Each flank of a drone's fuselage needs a weatherproof skin, one left and one right, 120 a year. Measure from the centre plane, the middle of the length and the keel's underside.

- Keel wall: aluminium, 46 mm out. M3 threads in it 12 mm up, at the middle and 270 mm to either side.
- Top edge: at 79.5 mm height it passes between shelf tabs 60 mm out and a cover skirt whose inside is 62.2 mm out. The skirt comes down to 75 mm.
- Arm roots, 335 mm ahead and behind: flanges of 52 mm diameter, axis 78 mm up.
- Leg sockets under them: within 12 mm of the same stations, from 14 to 48 mm up.
- Head and tail begin 376.5 mm from the middle. Their tabs back the panel's ends.
- Sun, rain, and knocks from handling.

The panel is a long, shallow skin with no load but handling. ASA sheet stands sun and rain, and 1.2 mm sheet forms down to about 1.1 mm. At 120 a year one simple forming tool is enough, provided that one shape serves both flanks. So I make it symmetrical about its middle; turned round, it fits the other side.

The foot lies flat on the keel wall. From there the skin leans out to 61.6 mm at the top, between the shelf tabs and the skirt, which laps it by 4.5 mm.

At each screw a notch dips back to the keel wall, so the screw clamps solid material. Its sides flare by 5 mm in 10 mm, so that the sheet leaves the tool.

The arm and leg openings are routed afterwards: 27 mm radius round the flange, and a slot 26 mm wide below. Both clear their neighbours by about 1 mm.

The panel needs room to grow in the sun. Per metre and kelvin, ASA grows about 0.07 mm more than aluminium: at 30 K that is 0.6 mm from the middle screw to each outer one, where a round 3.4 mm hole would give an M3 screw only 0.2 mm, and the skin would bow. So only the middle hole is round. The two outer ones are slots, 3.4 mm high and 4.6 mm long, which give 0.8 mm either way. Their screws are only snug, and a little threadlocker on the tips keeps them in; it must not wet the ASA, which it can crack. Each end grows by 0.8 mm, so it stops 1.25 mm short of head and tail. At the arm and leg openings the growth is 0.7 mm, within their 1 mm.

The model, in CadQuery:

```python
"""Side panel. Grey flank with three screw notches; the same piece serves left and right.

Drawn as on the left: x from the centre plane, y from the middle of the length. The keel's underside is at z = 208.
"""

import cadquery as cq

STATION = 335  # arms before and behind the middle
ARM_Z = 286
BODY_Y = 376  # where head and tail meet the fuselage
PLAY = 0.5
SIDES = (1, -1)
CLEAR = {2: 2.4, 2.2: 2.6, 2.5: 2.9, 3: 3.4, 4: 4.5, 6: 6.6}  # clearance holes by screw size
KEEL_W = 46
SKIRT_W = 64
ARCH_R = 27
PANEL_T = 1.1
PANEL_Z = 211
PANEL_TOP = 287.5
PANEL_FOOT, PANEL_KNEE, PANEL_SHOULDER = (KEEL_W + PANEL_T, 213), (52.4, 219), (61.6, PANEL_TOP)
NOTCH_Y, NOTCH_Z, NOTCH_W, NOTCH_TOP, NOTCH_FLARE = (-270, 0, 270), 220, 12, 232, 5
LEG_SLOT_W, LEG_SLOT_Z, LEG_SLOT_R = 26, 221, 4
SCREW_SLOT_L, END_GAP = 4.6, 1.25  # slots for the outer screws, and the gap to head and tail: the panel outgrows the keel in the sun


def along(x, y=0):
    """Workplane along the fuselage: (y, z), facing left."""
    return cq.Workplane("YZ", origin=(x, y, 0))


def panel_body(inset, length):
    """All that lies inboard of the left side panel's outer face (inset 0) or of its inner face."""
    (x0, z0), (x1, z1) = PANEL_KNEE, PANEL_SHOULDER
    past = 12
    corners = [
        (KEEL_W - past, PANEL_Z - past),
        (PANEL_FOOT[0], PANEL_Z - past),
        PANEL_FOOT,
        PANEL_KNEE,
        (x1 + past * (x1 - x0) / (z1 - z0), z1 + past),
        (KEEL_W - past, z1 + past),
    ]
    profile = cq.Workplane("XZ", origin=(0, length / 2, 0)).polyline(corners).close()
    if inset:
        profile = profile.offset2D(-inset, "intersection")
    body = profile.extrude(length)
    for (x, z), radius in ((PANEL_FOOT, 2 + inset), (PANEL_KNEE, 6 - inset)):
        body = body.edges(cq.selectors.NearestToPointSelector((x, 0, z))).fillet(radius)

    def notch(x, y, w):
        top, r = NOTCH_TOP - NOTCH_W / 2 + w, w - 0.5
        return (
            along(x, y)
            .moveTo(-w, PANEL_Z - 2 * past)
            .lineTo(w, PANEL_Z - 2 * past)
            .lineTo(w, top - r)
            .tangentArcPoint((-r, r))
            .lineTo(r - w, top)
            .tangentArcPoint((-r, -r))
            .close()
            .val()
        )

    x = PANEL_FOOT[0] - inset
    w = NOTCH_W / 2 + inset * 0.6
    for y in NOTCH_Y:
        body = body.cut(cq.Solid.makeLoft([notch(x, y, w), notch(x + 2 * NOTCH_FLARE, y, w + NOTCH_FLARE)]))
    return body


def root_cutout():
    """Room for the arm root and the leg socket in a side panel, y from the station."""
    leg_slot = (
        along(0)
        .center(0, (LEG_SLOT_Z + ARM_Z) / 2)
        .rect(LEG_SLOT_W, ARM_Z - LEG_SLOT_Z)
        .extrude(SKIRT_W)
        .edges("|X")
        .fillet(LEG_SLOT_R)
    )
    return (
        along(0)
        .center(0, ARM_Z)
        .circle(ARCH_R)
        .extrude(SKIRT_W)
        .union(leg_slot)
        .edges("|X")
        .filter(lambda e: ARM_Z - ARCH_R < e.Center().z < ARM_Z - 1)
        .fillet(LEG_SLOT_R)
    )


panel = panel_body(0, 2 * (BODY_Y + PLAY - END_GAP)).cut(panel_body(PANEL_T, 2 * BODY_Y))
panel = panel.intersect(
    cq.Workplane("XY", origin=(KEEL_W - 1, 0, PANEL_Z)).box(
        SKIRT_W - KEEL_W + 1, 2 * BODY_Y, PANEL_TOP - PANEL_Z, centered=(False, True, False)
    )
)
for f in SIDES:
    panel = panel.cut(root_cutout().translate((0, f * STATION, 0)))

screws = along(KEEL_W - 2 * PANEL_T)
# the middle screw places the panel
panel = panel.cut(screws.pushPoints([(NOTCH_Y[1], NOTCH_Z)]).circle(CLEAR[3] / 2).extrude(4 * PANEL_T))
panel = panel.cut(
    along(KEEL_W - 2 * PANEL_T)
    .pushPoints([(y, NOTCH_Z) for y in NOTCH_Y[::2]])
    .slot2D(SCREW_SLOT_L, CLEAR[3])
    .extrude(4 * PANEL_T)
)

result = panel
```
